Inside each end of a foam-filled freezer door of 0.8 mm steel, one and the same part is to anchor the hinge hardware, which makes 4,000 a year. On a line from the hinge axis toward the handle side, the lower one holds a 20.1 mm press-fit bush on the axis and a stop block's two M8 screws at 62 and 140 mm, which reach 7.2 mm into it; the upper one lets a 19.5 mm spring cartridge through on the axis and holds its M6 screws at 45 and 80 mm. The door's folded end offers a flat seat 18.6 mm to the front of the axis, 18.5 mm to the rear, where its corner is notched, and 21 mm beyond it, and when 220 N on the handle forces the open door against its stop, the nearer M8 screw pushes sideways with about 6 kN.

Thin sheet can't hold these threads, so I use an 8 mm plate of S235, in which the M8 screws find 7.2 mm of thread. Where the loaded screw bears, 6,000 N / (8 × 7.2 mm) = 104 MPa, less than half the steel's yield.

All four threads and the 20 mm bore are in every plate, so one part fits both ends of the door. The closest threads, at 45 and 62 mm, still have 10 mm of steel between them.

The plate is 37 mm wide, which just stays clear of the bend at the front of its seat and leaves 8.5 mm beside the bore. It is 172 mm long: 18 mm past the axis, for 8 mm of steel round the bore's end, and 14 mm past the farthest screw. The corners have a 3 mm radius. It is laser cut, drilled and tapped, then zinc plated.

The part in build123d (millimetres):

```python
"""Door plate."""

from functools import cache
from build123d import *

def grid(us, vs):
    return [(u, v) for u in us for v in vs]


BUSH_D = 20
CARTRIDGE_SCREWS = grid([0], (-45, -80))
STOP_BOLTS = grid([0], (-62, -140))
DOOR_THREADS = {8: STOP_BOLTS, 6: CARTRIDGE_SCREWS}


def rod(d, ends, points=((0, 0),), plane=Plane.XY, mode=Mode.ADD, flats=None):
    with BuildSketch(plane.offset(ends[0])) as section, Locations(*points):
        Circle(d / 2)
        if flats:
            Rectangle(flats, d, mode=Mode.INTERSECT)
    extrude(section.sketch, ends[1] - ends[0], mode=mode)


def drill(d, ends, points=((0, 0),), plane=Plane.XY, flats=None):
    rod(d, ends, points, plane, Mode.SUBTRACT, flats)


def pad(size, radius, ends, centre=(0, 0), plane=Plane.XY, mode=Mode.ADD, taper=0):
    with BuildSketch(plane.offset(ends[0])) as section, Locations(centre):
        RectangleRounded(*size, radius)
    extrude(section.sketch, ends[1] - ends[0], taper=taper, mode=mode)


def tapped_plate(size, centre, threads, bore=0):  # as thick as its largest thread, and foamed in
    with BuildPart() as plate:
        through = (0, max(threads))
        pad(size, 3, through, centre)
        for d, holes in threads.items():
            drill(d, through, holes)
        if bore:
            drill(bore, through)
    return plate.part


@cache
def make_door_plate():
    return tapped_plate((37, 172), (0, -68), DOOR_THREADS, BUSH_D)


result = make_door_plate()
```
